- Drives the needle crank and the hook belt of a sewing head from a servo at the rear.
- Positions in mm from the crank's front face, rearward. A lever sweeps just ahead of that face, so nothing may project there.
- Crank: bore 15.02, from 0 to 16.4, set screw at 8.5.
- Plain bush, bore 15: 16.5 to 41.5.
- Needle bearings without inner rings, for a 15 shaft: 255.5 to 271.5 and 747 to 763.
- Belt pulley, bore 15: 764.6 to 792.6, set screw at 769.1.
- Coupling, bore 15: 795.5 to 821.5, set screw at 805.5.
- All set screws press from the same side.
- The shaft goes in from the front, through bush and bearings.
- Up to 2,800 rpm; 2.4 N m, 7.2 N m peak.
- 200 a year.

Needle bearings without inner rings run straight on the shaft, so it must be hard and ground. I take 15 mm hardened shafting and cut it to 818 mm with an abrasive wheel, as it is too hard for a saw blade. One diameter all along lets it slide in from the front.

Torque is no problem: 7.2 N m gives 16 x 7,200 / (π x 15³) = 11 MPa. Whirling matters more. The longest span, 492 mm between bearing centres, has its first critical speed near 7,500 rpm, well above 2,800.

The set screws need flats, so that they hold against turning and any burr stays below the bore. Each flat is 1 mm deep. The front one is 15 mm long and stops 1 mm short of the bush. The rear one is 53 mm long and starts 2.5 mm behind the last bearing, so bush and rollers meet only full round. It serves pulley and coupling together. Chamfers of 0.5 mm at both ends lead the shaft into the bearings.

CAD program (FreeCAD, mm):

```python
"""Main shaft, along y to the rear. The crank's front face, the brief's zero, is at y = 36.5."""

import FreeCAD as App
import Part
from FreeCAD import Vector

BACK = Vector(0, 1, 0)
REAR_FACE = 800
SHAFT_D = 15
SHAFT_Y = (37, 855)


def block(x0, x1, y0, y1, z0, z1):
    return Part.makeBox(x1 - x0, y1 - y0, z1 - z0, Vector(x0, y0, z0))


def rod(d, start, way, length):
    return Part.makeCylinder(d / 2, length, start, way)


SHAFT_FLATS = [(SHAFT_Y[0], 52), (REAR_FACE + 2, SHAFT_Y[1])]
SHAFT_CHAMFER = 0.5

shaft = rod(SHAFT_D, Vector(0, SHAFT_Y[0], 0), BACK, SHAFT_Y[1] - SHAFT_Y[0])
shaft = shaft.makeChamfer(SHAFT_CHAMFER, [e for e in shaft.Edges if isinstance(e.Curve, Part.Circle)])
for start, end in SHAFT_FLATS:
    shaft = shaft.cut(block(SHAFT_D / 2 - 1, SHAFT_D, start, end, -SHAFT_D, SHAFT_D))

result = shaft
Part.show(result)
```
